Two of these, facing each other, clamp a U-shaped frame to a swivelling post. Each carries one upright arm. Datum: the centre of the U's curve, on the post's axis; x toward the arm, z up.

- Post: 24.9 mm across, from z -162 (where the hub rests on a ring) to z -109. A 4 mm pin, 40 mm long, crosses it along x at z -123.5. It sets the heading and stops lifting, but must leave some vertical play.
- Arm: a band 50 mm wide between radii 120 and 127 mm. From 18° to 30° below level only its outer half, beyond 123.5 mm, continues. Two M3 bolts join it at 24°, 22 mm apart.
- Load: 10 N in any direction at x 123.5, z 65.
- Propeller tips sweep down to z -57.
- Leads enter the post from above.
- The clamp must stay tight for years at room temperature. Four a year.

Four a year suits printing. The half is solid PETG, printed on edge so that the layers follow the band's curve and bending doesn't pull them apart.

The band continues the arm's 50 x 7 mm. Its 3.5 mm inner tongue is weakest at the two bolt holes: 10 N x 115 mm / (43.2 x 3.5² / 6) = 13 MPa, under a third of yield. Toward the post, a 7 mm rib above the band and a gusset below it lead into a hub 37 mm across and 59 mm tall. The hub's top, at z -103, is far below the blades.

Four M3 bolts pass through 7 mm ears. The split faces stand 1 mm apart, but 8 mm pads round the bolts leave only 0.2 mm to draw up. That limits the ears' bending, which plastic would otherwise keep as creep. Pads and half bore are milled in one set-up, which sets this draw.

The pin's slot is 4.2 mm wide for heading and 5 mm tall for play.

CAD program (CadQuery, mm):

```python
"""Yoke half."""

import math
import cadquery as cq


def polar(radius, degrees):
    return radius * math.cos(math.radians(degrees)), radius * math.sin(math.radians(degrees))


def both(points):
    """Each point and its mirror image across the first coordinate."""
    return [(side * x, *rest) for x, *rest in points for side in (1, -1)]


M3_CLEAR = 3.4
WASHER_SEAT = 7.6
BASE_TOP = 100  # height
KEY_L = 40
KEY_SLOT = (4.2, 5)
POST_GRIP_D = 24.9
RING_H = 4
AXIS_Z = BASE_TOP + 231
ARM_RISE = 65
BAND_R = 120
BAND_T = 7
BAND_W = 50
BAND_OUT, LAP_R = BAND_R + BAND_T, BAND_R + BAND_T / 2
LAP_FROM, LAP_TO, LAP_PLAY, LAP_ROUND, SPLICE_ANGLE, SPLICE_PITCH, SPOT = 18, 30, 0.1, 1, 24, 22, 0.2
HUB_D, HUB_TOP, HUB_FOOT = 37, ARM_RISE - 168, BASE_TOP + RING_H - AXIS_Z + ARM_RISE
CLAMP_GAP, EAR_T, EAR_HALF, EAR_H, EAR_BOLT_Y, EAR_BOLT_IN = 1, 7, 30.5, 51, 25.5, 7.5
CLAMP_PAD_D, CLAMP_DRAW = 8, 0.1  # each ear bends no further than this
CLAMP_BOLTS = both([(EAR_BOLT_Y, HUB_TOP - EAR_BOLT_IN), (EAR_BOLT_Y, HUB_TOP - EAR_H + EAR_BOLT_IN)])
RIB_T, HUB_BLEND = 7, 4
GUSSET = [(HUB_D / 2 - 2, HUB_FOOT), (HUB_D / 2, HUB_FOOT), (48, -126), (64, -117), (60, -109), (HUB_D / 2 - 2, -122)]


def splice_bolts(radius):
    """Places on the splice at that radius, with z pointing outward."""
    x, z = polar(radius, -SPLICE_ANGLE)
    plane = cq.Plane(origin=(x, 0, z), xDir=(0, 1, 0), normal=(x, 0, z))
    return cq.Workplane(plane).pushPoints(both([(SPLICE_PITCH / 2, 0)]))


def blended_hub(length, width, deep):
    """The hub's round with a bar across it, blended where they meet."""
    top = cq.Workplane("XY", origin=(0, 0, HUB_TOP))
    return (
        top.circle(HUB_D / 2)
        .extrude(-deep)
        .union(top.rect(length, width).extrude(-deep))
        .edges("|Z")
        .filter(lambda e: math.hypot(e.Center().x, e.Center().y) < HUB_D / 2 + 0.01 and abs(e.Center().y) > 0.01)
        .fillet(HUB_BLEND)
    )


lap_start, lap_end = LAP_FROM + LAP_PLAY, LAP_TO + LAP_PLAY
band = (
    cq.Workplane("XZ")
    .moveTo(*polar(BAND_R, -lap_start))
    .threePointArc(polar(BAND_R, -60), (0, -BAND_R))
    .lineTo(0, -BAND_OUT)
    .threePointArc(polar(BAND_OUT, -60), polar(BAND_OUT, -lap_end))
    .lineTo(*polar(LAP_R, -lap_end))
    .threePointArc(polar(LAP_R, -25), polar(LAP_R, -lap_start))
    .close()
    .extrude(BAND_W / 2, both=True)
    .edges("|Y")
    .filter(lambda e: e.Center().z > -LAP_R * math.sin(math.radians(lap_start)) - 1)
    .fillet(LAP_ROUND)
)

# rib above the band, gusset below it
rib = (
    cq.Workplane("XZ")
    .moveTo(0, HUB_TOP)
    .lineTo(math.sqrt(LAP_R**2 - HUB_TOP**2), HUB_TOP)
    .threePointArc(polar(LAP_R, -75), (0, -LAP_R))
    .close()
    .extrude(RIB_T / 2, both=True)
)
gusset = cq.Workplane("XZ").polyline(GUSSET).close().extrude(RIB_T / 2, both=True)

# ears and rib blend into the hub
ears = blended_hub(2 * EAR_T + CLAMP_GAP, 2 * EAR_HALF, EAR_H)
rib_root = blended_hub(HUB_D + 4 * HUB_BLEND, RIB_T, HUB_TOP + LAP_R)

hub_top = cq.Workplane("XY", origin=(0, 0, HUB_TOP))
half = (
    band.union(rib)
    .union(gusset)
    .union(ears)
    .union(rib_root)
    .union(hub_top.circle(HUB_D / 2).extrude(HUB_FOOT - HUB_TOP))
    .cut(hub_top.circle(POST_GRIP_D / 2).extrude(HUB_FOOT - HUB_TOP))
    .cut(cq.Workplane("YZ", origin=(CLAMP_GAP / 2, 0, 0)).rect(2 * BAND_OUT, 4 * BAND_OUT).extrude(-BAND_OUT))
)

clamp_bolts = cq.Workplane("YZ", origin=(CLAMP_DRAW, 0, 0)).pushPoints(CLAMP_BOLTS)
half = half.union(clamp_bolts.circle(CLAMP_PAD_D / 2).extrude(CLAMP_GAP))
half = half.cut(clamp_bolts.circle(M3_CLEAR / 2).extrude(EAR_T + CLAMP_GAP))

# the key pin's slot leaves room to take up the yaw bearings' end play
half = half.cut(
    cq.Workplane("YZ").center(0, -LAP_R).slot2D(KEY_SLOT[1], KEY_SLOT[0], 90).extrude(KEY_L / 2 + 0.5)
)

half = half.cut(splice_bolts(BAND_R + SPOT).circle(WASHER_SEAT / 2).extrude(-2))
half = half.cut(splice_bolts(BAND_R + SPOT).circle(M3_CLEAR / 2).extrude(BAND_T))

result = half
```
